This is the lid over the cable side of a robot's upper arm. Technicians take it off to reach the elbow motor's plugs.

Datum: shoulder axis at (0, 0), elbow axis at (270, 0), both seen from the near side. Heights count outward from the arm's raised face.

- The raised face begins at a line from (118, −80) to (57, 90). The turret turns past on the shoulder's side of it, so the lid must keep to the elbow's side.
- The lid's edge on the face: R60 round the elbow, R99 at (172, −5), R16 at (91, 52), R22 at (111, 14), hollow R150 at (128, −158), joined by tangents.
- M3 threads at (306.5, 39.1), (243.3, −46.3), (175, −8), (84, 44) and (198, 83).
- Motor leads bend over at up to 19 mm, near (143, 36).
- Gel, disinfectant, and the odd knock against a bed rail.
- Ten a year.

Leads that bend over at 19 mm are the tallest thing underneath, so the room inside is 20 mm high and the shell 22.5 mm. That is only 1 mm to spare: the leads have to be laid down before the lid goes on.

The lid is powder printed in PA12 and painted. Its wall is about 2.5 mm. The skin draws in slowly over the first 6.5 mm and then faster, so its flank stands nearly upright where the room is needed and the edge that a bed rail would meet is round.

It is held at five places, each 5 to 8 mm inside its edge. At each a 9 mm post stands on the arm, and the screw clamps 4 mm of plastic, with its head down a well. All five screws point the same way, and the lid lifts straight off sideways.

The model, in CadQuery:

```python
"""Upper arm far cover; z = 0 on the arm's raised face, and the brief's heights run toward -z, away from the near side."""

import math
import cadquery as cq


def polar(radius, angle, centre=(0, 0)):
    return (centre[0] + radius * math.cos(math.radians(angle)), centre[1] + radius * math.sin(math.radians(angle)))


UPPER_L = 270
CLEAR = {2.5: 2.9, 3: 3.4, 4: 4.5, 5: 5.5, 6: 6.6, 8: 9}
COUNTERBORE = {3: 6.2, 4: 8, 5: 9.5}
BOSS_R = 4.5
COVER_SKIN = [(0, 0), (6.5, 1), (14, 5), (22.5, 17)]
COVER_ROOM = [(-1, 2.5), (6, 3.5), (12.5, 7), (20, 17.5)]
COVER_SEAT = 4
ELBOW_AT = (UPPER_L, 0)
UPPER_COVER = [(111, 14, 22), (128, -158, -150), (*ELBOW_AT, 60), (172, -5, 99), (91, 52, 16)]
UPPER_COVER_SCREWS = [polar(53.5, 47, ELBOW_AT), polar(53.5, -120, ELBOW_AT), (175, -8), (84, 44), (198, 83)]


def outline(chain, inset=0, z=0, least=0):
    """The wire around a chain of circles, drawn in by inset; outer corners keep the radius `least`."""
    lines = []
    for (x0, y0, r0), (x1, y1, r1) in zip(chain, chain[1:] + chain[:1]):
        angle = math.atan2(y1 - y0, x1 - x0) - math.acos((r0 - r1) / math.hypot(x1 - x0, y1 - y0))
        normal = cq.Vector(math.cos(angle), math.sin(angle), 0)
        lines.append((normal, normal.x * x0 + normal.y * y0 + r0 - inset))
    arcs = []
    for k, (x, y, r) in enumerate(chain):
        (a, da), (b, db) = lines[k - 1], lines[k]
        radius, centre = (r - inset if r < 0 else max(r - inset, least)), cq.Vector(x, y, z)
        if radius != r - inset:
            cross = a.x * b.y - a.y * b.x
            centre = cq.Vector(
                ((da - radius) * b.y - (db - radius) * a.y) / cross,
                ((db - radius) * a.x - (da - radius) * b.x) / cross,
                z,
            )
        arcs.append((centre + a * radius, cq.Vector(-a.y, a.x, 0), centre + b * radius))
    edges = []
    for (start, way, end), following in zip(arcs, arcs[1:] + arcs[:1]):
        if (end - start).Length > 1e-6:
            edges.append(cq.Edge.makeTangentArc(start, way, end))
        edges.append(cq.Edge.makeLine(end, following[0]))
    return cq.Wire.assembleEdges(edges)


def pins(points, d, z0, z1):
    return cq.Workplane("XY", origin=(0, 0, z0)).pushPoints(points).circle(d / 2).extrude(z1 - z0)


def crowned(chain, skin, least=2):
    """A smooth solid over an outline that draws in as it rises."""
    return cq.Workplane(obj=cq.Solid.makeLoft([outline(chain, inset, h, least) for h, inset in skin]))


def side_cover(chain, screws, skin=COVER_SKIN, room=COVER_ROOM):
    hollow = crowned(chain, room).cut(pins(screws, 2 * BOSS_R, -2, skin[-1][0]))
    return (
        crowned(chain, skin)
        .cut(hollow)
        .cut(pins(screws, CLEAR[3], 0, COVER_SEAT))
        .cut(pins(screws, COUNTERBORE[3], COVER_SEAT, 30))
    )


result = side_cover(UPPER_COVER, UPPER_COVER_SCREWS).mirror("XY")
```
